At the lower end of a robot's suction tube, a 5.94 mm stem slides 37 mm in and out, and this part guides it, stops it at both ends and seals the tube at 0.8 bar of vacuum. With z = 0 at the tube's lower end and +z up into it, the tube is 28 mm outside and 20 mm inside up to z = 17, where it narrows to 18 mm, with two opposite holes for M3 x 8 countersunk screws at z = 6.5. The stem runs in a bought bronze bush, 10.04 mm outside and 16 mm long; a 17 mm disc on the stem comes to rest at z = 16 under 4 N of spring force, and its 11 mm head strikes from below at z = −1.5. Make it for 1,000 tools a year.

The plug is turned from 6061-T6, with the bush's bore and the spigot cut in one setting so that the stem runs true to the tube.

The spigot is 19.94 mm across and 16 mm long. Its 10 mm bore grips the whole bush, and its upper face is the stop for the disc. Below, a lip 1.5 mm thick and 28 mm wide covers the tube's end. When the stem's head strikes, the lip passes the blow straight into the tube and not into the screws. The lip's 6.5 mm hole clears the stem and keeps the bush in.

The two M3 threads go through the wall, and the screws end 1 mm short of the bush, so they cannot squeeze it. The O-ring groove lies above them at z = 12, which leaves the screw holes outside the seal. At 1.55 mm deep it squeezes a 2 mm cord by about a fifth. On its way in the ring slides past the tube's two screw holes, so their inner edges must be rounded and the ring greased, or they can nick it.

The model, in CadQuery:

```python
"""Nose plug. The tube's lower end, z = 0 in the brief, is at z = -296 here; +z points up into the tube in both."""

import cadquery as cq

LEAD = 0.5  # lead-in chamfers
SLIP = 0.03  # a side, off a spigot
TUBE_R = 14
TUBE_BORE_R = 10
TUBE_LOW = -296
NOSE_LIP, NOSE_LENGTH, NOSE_SCREW_AT, NOSE_SEAL_AT = 1.5, 16, 6.5, 12
SEAL_DEPTH = 1.55
SEAL_WIDTH = 2.65
STEM_TOP = TUBE_LOW - NOSE_LIP
STEM_R = 3
BUSH_R = 5
STEM_SEAT = TUBE_LOW + NOSE_LENGTH

TUBE_SPIGOT_R = TUBE_BORE_R - SLIP
NOSE_OUTLINE = [
    (STEM_R + 0.25, STEM_TOP),
    (TUBE_R - 0.3, STEM_TOP),
    (TUBE_R, STEM_TOP + 0.3),
    (TUBE_R, TUBE_LOW),
    (TUBE_SPIGOT_R, TUBE_LOW),
    (TUBE_SPIGOT_R, STEM_SEAT - 1),
    (TUBE_SPIGOT_R - 1, STEM_SEAT),
    (BUSH_R + LEAD, STEM_SEAT),
    (BUSH_R, STEM_SEAT - LEAD),
    (BUSH_R, TUBE_LOW),
    (STEM_R + 0.25, TUBE_LOW),
]

seal_groove = (
    cq.Workplane("XY", origin=(0, 0, TUBE_LOW + NOSE_SEAL_AT - SEAL_WIDTH / 2))
    .circle(TUBE_R)
    .circle(TUBE_SPIGOT_R - SEAL_DEPTH)
    .extrude(SEAL_WIDTH)
)

# M3 across the spigot, one thread in each wall
nose_holes = (
    cq.Workplane("XZ", origin=(0, 0, TUBE_LOW + NOSE_SCREW_AT))
    .circle(3 / 2)
    .extrude(TUBE_R, both=True)
)

result = (
    cq.Workplane("XZ")
    .polyline(NOSE_OUTLINE)
    .close()
    .revolve(360, (0, 0, 0), (0, 1, 0))
    .cut(seal_groove)
    .cut(nose_holes)
)
```
